A small gearbox in a floor robot needs its upper half: it holds the tops of two greased steel shafts and keeps the motor down. Measure from the upright shaft's axis and the gearbox deck, x right, y ahead, in mm. That shaft is 3 across; a lay shaft with a 2.5 journal stands at (-6.8, 12.2). Three pillars, 4.8 across with screw pilots, end 9.5 up at (-12, -10), (22, 5) and (-5, 29.5). The motor lies along x from 4.2 to 29.2 at y 21.2, 20.1 wide and 15.1 high on its flats, with a 6.1 nose and, at its rear, a 6.1 boss that ends at x 30.7. Its worm, 6 across, runs from x 0.7 to -9.3 with its axis 7.55 up. A gear hub on the upright shaft ends 8.5 up, and pulleys on both shafts, 15 across their teeth, start 11.2 up. At stall, gears press a shaft sideways with up to 8 N. We build 100,000 a year.

Two shafts run directly in this piece, so it is moulded in acetal, which slides well on greased steel and needs no bushes. At 8 N the lay shaft's bearing sees 8/(2.5 × 1.5) = 2.1 MPa, and only at stall.

The plate is 1.5 mm thick and lies on the pillars, which leaves 0.2 mm under the pulleys. Three shallow sockets take the pillar tops and so line up the bearings with those below. A boss lengthens the upright shaft's bearing to 2.3 mm, 0.3 mm of it lead-in, as far as the gear hub allows.

The worm's top is 10.55 mm up, above the plate's underside at 9.5, so a 12 × 7 mm window lets it through. The motor stands higher still. A hood 1.3 mm thick rises over it, and the underside of its flat roof is 15.6 mm up, 0.5 mm above the motor's upper flat. A soft foam pad, 18 × 12 mm and 1 mm thick, lies between them, squeezed by half, and holds the motor down. A roof at the motor's own 15.1 mm would only touch it: a motor 0.1 mm low or a hood 0.1 mm high would leave that much play. With both at once, the pad is still squeezed by 0.3 mm. It is stuck to the motor's steel flat before the cover goes on, as glue holds poorly on acetal.

The model, in FreeCAD:

```python
"""Gearbox cover.

The origin is on the upright shaft's axis, at the height of the floor: the gearbox deck lies at z = 30.5.
"""

import math
import FreeCAD as App
import Part
from FreeCAD import Vector

THIN = 1.5  # inner mouldings
DRAFT = 0.7  # degrees, on the hood and the bosses
CORNER_R = 0.7
PLAY = 0.2  # running fits, on the diameter
SMALL, LARGE = 2.2, 2.6  # tapping screws
BOSS_D = {SMALL: 4.8, LARGE: 5.6}
THROUGH_D = {SMALL: 2.5, LARGE: 2.9}
SWIVEL_Y = 70
WELL_Z = 29
SHAFT_D = 3
LAY_JOURNAL_D = 2.5
MODULE = 0.5
WORM_D = 5
WORM_L = 10
WORM_SET = 3.5
WHEEL_TEETH = 26
PINION_TEETH = 14
OUTPUT_TEETH = 42
GEARBOX_Z, GEAR_Z, COVER_Z = WELL_Z + THIN, 32.5, 40
LAY_CENTRES = MODULE * (PINION_TEETH + OUTPUT_TEETH) / 2
PILLARS = [(-12, -10), (22, 5), (-5, 29.5)]  # from the upright shaft's axis
BRUSH_X = 65
BRUSH_Y = 42
BELT_CENTRES = math.hypot(BRUSH_X, SWIVEL_Y - BRUSH_Y)
RIGHT_BELT_ANGLE = -math.degrees(math.atan2(SWIVEL_Y - BRUSH_Y, BRUSH_X))
LAY_ANGLE = 180 - RIGHT_BELT_ANGLE - math.degrees(math.acos(LAY_CENTRES / 2 / BELT_CENTRES))  # so that the belts from the two shafts to the side brushes are equally long
LAY_X, LAY_Y = LAY_CENTRES * math.cos(math.radians(LAY_ANGLE)), LAY_CENTRES * math.sin(math.radians(LAY_ANGLE))
MOTOR_D = 20.1
MOTOR_FLATS = 15.1
MOTOR_L = 25
MOTOR_BOSS_D = 6.1
WORM_REACH = 11  # from the motor's face to the lay shaft
MOTOR_X, MOTOR_Y, MOTOR_Z = LAY_X + WORM_REACH, LAY_Y + (MODULE * WHEEL_TEETH + WORM_D) / 2, GEARBOX_Z + MOTOR_FLATS / 2
HOOD_ROOF_Z = GEARBOX_Z + MOTOR_FLATS + 0.5  # the roof's underside; a 1 mm foam pad on the motor is squeezed by half under it


def lean(height, angle=DRAFT):
    return height * math.tan(math.radians(angle))


def prism(w, l, r, at, root, tip, draft=DRAFT):
    """The rounded rectangle at height root, drawn to height tip and narrowing on the way."""
    base = plate(w, l, r, at, root)
    if not draft:
        return Part.Face(base).extrude(Vector(0, 0, tip - root))
    s = lean(abs(tip - root), draft)
    return Part.makeLoft([base, plate(w - 2 * s, l - 2 * s, r - s, at, tip)], True, True)


def pegs(places, root, tip, d, draft=DRAFT):
    """Round pegs, d across at the root."""
    h, way = abs(tip - root), Vector(0, 0, math.copysign(1, tip - root))
    if draft:
        return [Part.makeCone(d / 2, d / 2 - lean(h, draft), h, Vector(x, y, root), way) for x, y in places]
    return [Part.makeCylinder(d / 2, h, Vector(x, y, root), way) for x, y in places]


def plate(w, l, r, at, z):
    """The outline of a rectangle with corners of radius r, at height z."""
    arcs = []
    for i, (sx, sy) in enumerate([(1, 1), (-1, 1), (-1, -1), (1, -1)]):
        centre = Vector(at[0] + sx * (w / 2 - r), at[1] + sy * (l / 2 - r), z)
        circle = Part.Circle(centre, Vector(0, 0, 1), r)
        arcs.append(Part.ArcOfCircle(circle, i * math.pi / 2, (i + 1) * math.pi / 2))
    edges = []
    for i, arc in enumerate(arcs):
        edges.append(arc.toShape())
        edges.append(Part.LineSegment(arc.EndPoint, arcs[(i + 1) % 4].StartPoint).toShape())
    return Part.Wire(edges)


def level(edges, z):
    """Those of the edges that lie flat at this height."""
    return [e for e in edges if all(abs(v.Z - z) < 0.001 for v in e.Vertexes)]


def bore(d, z0, z1):
    """A bore with a lead-in at z0."""
    return (pegs([(0, 0)], z0, z1, d, 0)
            + pegs([(0, 0)], z0, z0 + math.copysign(0.4, z1 - z0), d + 0.6, 45))


OUTPUT_HUB = 6


def bed(grow=0):
    """Width, length, corner radius and middle of the hood over the motor, grown by so much."""
    return MOTOR_L + 6 + 2 * grow, MOTOR_D + 3.4 + 2 * grow, 2.5 + grow, (MOTOR_X + MOTOR_L / 2 + 0.2, MOTOR_Y)


def motor_hood_room():
    room = prism(*bed(-THIN + 0.15), COVER_Z - 1, HOOD_ROOF_Z)
    return room.makeFillet(CORNER_R, level(room.Edges, HOOD_ROOF_Z))


def worm_window(top=COVER_Z + THIN):
    return prism(WORM_L + 2, WORM_D + 2, 1, (MOTOR_X - WORM_SET - WORM_L / 2 - 0.4, MOTOR_Y), top, COVER_Z - 1, 0)


def motor_nose_room():
    return Part.makeCylinder((MOTOR_BOSS_D + 0.6) / 2, 5, Vector(MOTOR_X - 2 - 5 / 2, MOTOR_Y, MOTOR_Z), Vector(1, 0, 0))


def make_gearbox_cover():
    (x0, y0), (x1, y1), (x2, y2) = PILLARS
    points = [(x0 - 4, y0 - 4), (x0 + 16, y0 - 4), (x1 + 5, y1 - 2), (x1 + 5, y2 + 3.5), (x2 - 4, y2 + 3.5), (x0 - 4, MOTOR_Y)]
    outline = Part.makePolygon([Vector(x, y, COVER_Z) for x, y in points + points[:1]])
    cover = Part.Face(outline).extrude(Vector(0, 0, THIN))
    cover = cover.makeFillet(3, [e for e in cover.Edges if e.BoundBox.ZLength > THIN / 2])
    cover = cover.fuse(prism(*bed(CORNER_R + 0.1), COVER_Z, COVER_Z + THIN, 0)).removeSplitter()

    cover = cover.fuse(prism(*bed(), COVER_Z + THIN, HOOD_ROOF_Z + 1.3)).removeSplitter()
    # the corners in which the hood meets the plate
    w, l, r, (x, y) = bed()
    roots = [e for e in level(cover.Edges, COVER_Z + THIN)
             if all(abs(v.X - x) < w / 2 + 0.01 and abs(v.Y - y) < l / 2 + 0.01 for v in e.Vertexes)]
    cover = cover.makeFillet(CORNER_R, roots)
    cover = cover.makeFillet(CORNER_R + 1.3, level(cover.Edges, HOOD_ROOF_Z + 1.3))

    cover = cover.fuse(pegs([(0, 0)], COVER_Z, GEAR_Z + OUTPUT_HUB + 0.7, SHAFT_D + 3)
                       + pegs(PILLARS, COVER_Z, COVER_Z - 1.2, BOSS_D[SMALL] + 2.2)).removeSplitter()  # sockets that take the pillars
    cover = cover.cut(pegs(PILLARS, COVER_Z - 1.2, COVER_Z, BOSS_D[SMALL] + 0.4, 5))
    cover = cover.cut([motor_hood_room(), worm_window(COVER_Z + THIN + CORNER_R), motor_nose_room()])
    cover = cover.cut(bore(SHAFT_D + PLAY, GEAR_Z + OUTPUT_HUB + 0.7, COVER_Z + THIN))
    cover = cover.cut(pegs([(LAY_X, LAY_Y)], COVER_Z, COVER_Z + THIN, LAY_JOURNAL_D + PLAY, 0))
    cover = cover.cut(pegs(PILLARS, COVER_Z, COVER_Z + THIN, THROUGH_D[SMALL], 0))
    return cover.removeSplitter()


result = make_gearbox_cover()
Part.show(result)
```
